This wheel body drives one side of a pool robot under water, at 60 rpm from a pinion at 300 rpm, with up to 4.7 N m and 150 N on its tyre. Measured outward from its inner end on the axle's line, it holds two bushes, 12 mm outside, at 0 and 40 mm; the pinion (14 teeth, module 1.5, profile shift +0.3) lies 42 mm off the axis at 9 to 17 mm, and a toothed belt of 9.41 mm pitch runs at 1.3 to 17.3 mm to a 24-tooth pulley, whose tyre is 95 mm across against 158 mm here. The tyre grips a 143 mm rim from 18 to 43 mm, a 114 mm cover closes the face at 47 mm, held by six 2.9 x 9.5 mm thread-forming screws on a 94 mm circle and seated on their bosses at 45 mm, a flange closes the belt's inner side, and the hollow under the cover must flood and drain; 40,000 a year.

Pinion and centre distance fix a ring of 14 + 2 x 42/1.5 = 70 teeth, and the tyres' ratio asks for 40 belt teeth. Both fit on one drum, with the gear inside and the belt outside, so one moulding is gear, pulley and wheel. PBT with 30% glass is stiff and keeps its size in water, which the gear mesh needs.

The peak torque puts 4.7 / 0.0525 = 90 N on the ring's teeth, over the 7 mm of face that mesh. The thinnest place is under the belt grooves at the drum's open end, where about 0.82 mm remain.

The mould parts at a 2.9 mm web. Drum and gear lie on one side, the rim on the other, and the bush carrier reaches to both, so none of them needs a slide. Six ribs tie the carrier to the rim. Six notches in the rim key the tyre against slip. Twelve 4 mm holes through the web, outside the drum, flood and drain the hollow.

The part in CadQuery (millimetres):

```python
"""Rear hub. The axle's line is z, which points outward and starts at the robot's middle; the hub's inner end lies at z = 158."""

import math
import cadquery as cq

DRAFT = 1.0
LOW_DRAFT = 0.6
CORNER, ROOT = 1.5, 0.8  # inside radii of the mouldings: where two walls meet, and at the foot of a rib or boss
TIGHT = 0.08
SMALL_PILOT = 2.3
SMALL_BOSS = 6.2
REAR_R = 79
FRONT_R = 47.5
REAR = (180, REAR_R)
FRONT = (-128, FRONT_R)
HUB_IN = 158
HUB_OUT = 198
BUSH_OD = 12
BELT_T = 2.2
BELT_TOOTH = 2.5
BELT_TEETH = 98
REAR_TEETH = 40
FRONT_TEETH = 24
WEB_IN, WEB_OUT = 175.6, 178.5
REAR_RIM = 71.5
REAR_WALL = 201
REAR_FACE = 205
COVER_SCREW_R = 47
FLOOD_HOLES, FLOOD_D, FLOOD_R = 12, 4, 64  # in a rear hub's web, between belt and rim
WHEELBASE = math.dist(REAR, FRONT)


def belt_pitch():
    """The pitch at which the belt's teeth close round both pulleys."""
    pitch = 10
    for _ in range(20):
        step = (REAR_TEETH - FRONT_TEETH) * pitch / math.tau
        lean = math.asin(step / WHEELBASE)
        pitch = 2 * (WHEELBASE * math.cos(lean) + step * lean) / (BELT_TEETH - (REAR_TEETH + FRONT_TEETH) / 2)
    return pitch


PITCH = belt_pitch()
REAR_PITCH_R = REAR_TEETH * PITCH / math.tau
MODULE = 1.5
RING = 70
SHIFT = 0.3
BACKLASH = 0.25
FACE = 8


def tan(degrees):
    return math.tan(math.radians(degrees))


def polar(r, degrees):
    return r * math.cos(math.radians(degrees)), r * math.sin(math.radians(degrees))


def posts(spots, d, start, end, draft=0):
    """One along z at each spot, d across at start, narrowing by draft."""
    length = abs(end - start)
    post = cq.Solid.makeCone(d / 2, d / 2 - length * tan(draft), length, cq.Vector(0, 0, 0), cq.Vector(0, 0, 1 if end > start else -1))
    return cq.Workplane("XY", origin=(0, 0, start)).pushPoints(spots).eachpoint(lambda loc: post.moved(loc), True)


def pilots(spots, d, start, end):
    """Deep holes for thread-forming screws, drafted from their mouths at start."""
    return posts(spots, d + 0.1, start, end, LOW_DRAFT)


def turned(profile):
    """A profile (r, z), turned about z."""
    return cq.Workplane("XZ").polyline(profile).close().revolve(360, (0, 0, 0), (0, 1, 0))


def tube(inner, outer, start, end, draft=0):
    """A ring whose wall thins by draft from both sides toward end."""
    lean = abs(end - start) * tan(draft)
    return turned([(inner, start), (outer, start), (outer - lean, end), (inner + lean, end)])


def involute(module, teeth, shift=0):
    """The outline of the gaps of a 20 degree inner gear, with a gap on +x, at the web."""
    pitch_r, angle = module * teeth / 2, math.radians(20)
    base = pitch_r * math.cos(angle)
    root, tip = pitch_r + module * (shift - 0.95), pitch_r + module * (shift + 1.25)
    thick = module * (math.pi / 2 + 2 * shift * math.tan(angle)) + BACKLASH / 2

    def half(r):
        roll = math.acos(min(base / r, 1))
        return math.degrees(thick / 2 / pitch_r + math.tan(angle) - angle - math.tan(roll) + roll)

    line = cq.Workplane("XY", origin=(0, 0, WEB_IN)).moveTo(*polar(root, -half(root)))
    for a in (360 * k / teeth for k in range(teeth)):
        rise, fall = ([polar(r, a + s * half(r)) for r in (root, (root + tip) / 2, tip)] for s in (-1, 1))
        line = line.threePointArc(rise[1], rise[2]).lineTo(*fall[2]).threePointArc(fall[1], fall[0])
        line = line.lineTo(*polar(root, a + 360 / teeth - half(root)))
    return line.wire()


def pulley(teeth, pitch_r):
    """The toothed drum, with a groove on +x; it narrows away from the web."""
    tip = pitch_r - BELT_T / 2 - 0.05
    wires = []
    for z, less in ((HUB_IN, 0.2), (WEB_IN, 0)):
        steps = [(tip - less, -0.3), (tip - less - BELT_TOOTH - 0.1, -0.2), (tip - less - BELT_TOOTH - 0.1, 0.2), (tip - less, 0.3)]
        spots = [[polar(r, (k + a + math.copysign(less / PITCH, a)) * 360 / teeth) for r, a in steps] for k in range(teeth)]
        line = cq.Workplane("XY", origin=(0, 0, z)).moveTo(*spots[0][0])
        for k, groove in enumerate(spots):
            for spot in groove[1:]:
                line = line.lineTo(*spot)
            line = line.threePointArc(polar(tip - less, (k + 0.5) * 360 / teeth), spots[(k + 1) % teeth][0])
        wires.append(line.wire().val())
    return cq.Workplane(obj=cq.Solid.makeLoft(wires, True))


def nave():
    """The wheel's middle, bored for two flanged bushes."""
    r, lead, seat = (BUSH_OD - TIGHT) / 2, 0.4, 6.1
    return turned([(r + lead, HUB_IN), (r + 3, HUB_IN), (r + 3.3, WEB_IN), (r + 3, HUB_OUT), (r + lead, HUB_OUT), (r + 0.035, HUB_OUT - lead), (r, HUB_OUT - seat + 2.5), (r, HUB_OUT - seat), (r - 0.3, HUB_OUT - seat - 0.3),
                   (r - 0.5, WEB_IN), (r - 0.3, HUB_IN + seat + 0.3), (r, HUB_IN + seat), (r, HUB_IN + seat - 2.5), (r + 0.035, HUB_IN + lead)])


RING_BORE = MODULE * (RING / 2 + SHIFT + 1.25) + 0.1
COVER_SCREWS, COVER_GRIP = [polar(COVER_SCREW_R, 60 * k + 30) for k in range(6)], REAR_FACE - 9.5


def tyre_keys(count, inner, outer, top):
    """Notches in a rim's edge; the tyre's lugs lie in them."""
    return (
        cq.Workplane("XY", origin=(0, 0, top))
        .polarArray((inner + outer) / 2, 180 / count, 360, count)
        .rect(outer - inner, 8)
        .extrude(-4, taper=3)
    )


def ribs(count, inner, outer, root, tip, thick=1.6):
    """Ribs from the nave to the rim, thick at their tips and widening by draft toward their roots."""
    lean = (tip - root) * tan(LOW_DRAFT)
    return (
        cq.Workplane("XY", origin=(0, 0, root))
        .polarArray((inner + outer) / 2, 0, 360, count)
        .rect(outer - inner + 2 * lean, thick + 2 * lean)
        .extrude(tip - root, taper=LOW_DRAFT)
    )


def spoked(rim, web_r, rim_r, spokes):
    """A hub's web, nave and rim, and the ribs between them."""

    def at_web(e):
        return e.geomType() == "CIRCLE" and min(abs(e.Center().z - z) for z in (WEB_IN, WEB_OUT)) < 0.01 and e.radius() < rim_r - 1

    def at_rib(e):
        """Whether the edge runs along the foot or an end of a rib's flank, half a rib's thickness from its middle."""
        c = e.Center()
        aside = math.hypot(c.x, c.y) * abs(math.sin(math.remainder(math.atan2(c.y, c.x), math.tau / spokes)))
        return 0.7 < aside < 1.1 and c.z < HUB_OUT - 4.1

    wheel = tube(BUSH_OD / 2 + 1, web_r, WEB_IN, WEB_OUT).union(rim).union(nave())
    wheel = wheel.edges().filter(at_web).fillet(CORNER)
    wheel = wheel.union(ribs(spokes, 8, rim_r - 1.5, WEB_OUT - 1, HUB_OUT - 4))
    return wheel.edges().filter(at_rib).fillet(ROOT)


hub = spoked(tube(REAR_RIM - 3.2, REAR_RIM, WEB_IN, REAR_WALL, DRAFT), REAR_RIM - 1, REAR_RIM, 6)
hub = hub.union(posts(COVER_SCREWS, SMALL_BOSS, REAR_FACE - 2, WEB_OUT - 1, -LOW_DRAFT))
hub = (
    hub.edges()
    .filter(lambda e: e.geomType() == "CIRCLE" and abs(e.Center().z - WEB_OUT) < 0.01 and 3 < e.radius() < 4)
    .fillet(ROOT)
)
hub = (
    hub.cut(pilots(COVER_SCREWS, SMALL_PILOT, REAR_FACE, COVER_GRIP))
    .cut(posts(COVER_SCREWS, 2.9, COVER_GRIP, WEB_IN, -LOW_DRAFT))
    .cut(tyre_keys(6, REAR_RIM - 5, REAR_RIM + 2, REAR_WALL))
)
# the hollow under the cover floods and drains through these
flood_spots = [polar(FLOOD_R, 360 * (k + 0.5) / FLOOD_HOLES) for k in range(FLOOD_HOLES)]
hub = hub.cut(posts(flood_spots, FLOOD_D, WEB_OUT, WEB_IN, DRAFT))

teeth = involute(MODULE, RING, SHIFT).extrude(-FACE)
bore_top = WEB_IN - FACE + 0.4
drum = (
    pulley(REAR_TEETH, REAR_PITCH_R)
    .cut(posts([(0, 0)], 2 * RING_BORE, bore_top, bore_top - 12, -DRAFT))
    .cut(teeth)
)

result = hub.union(drum)
```
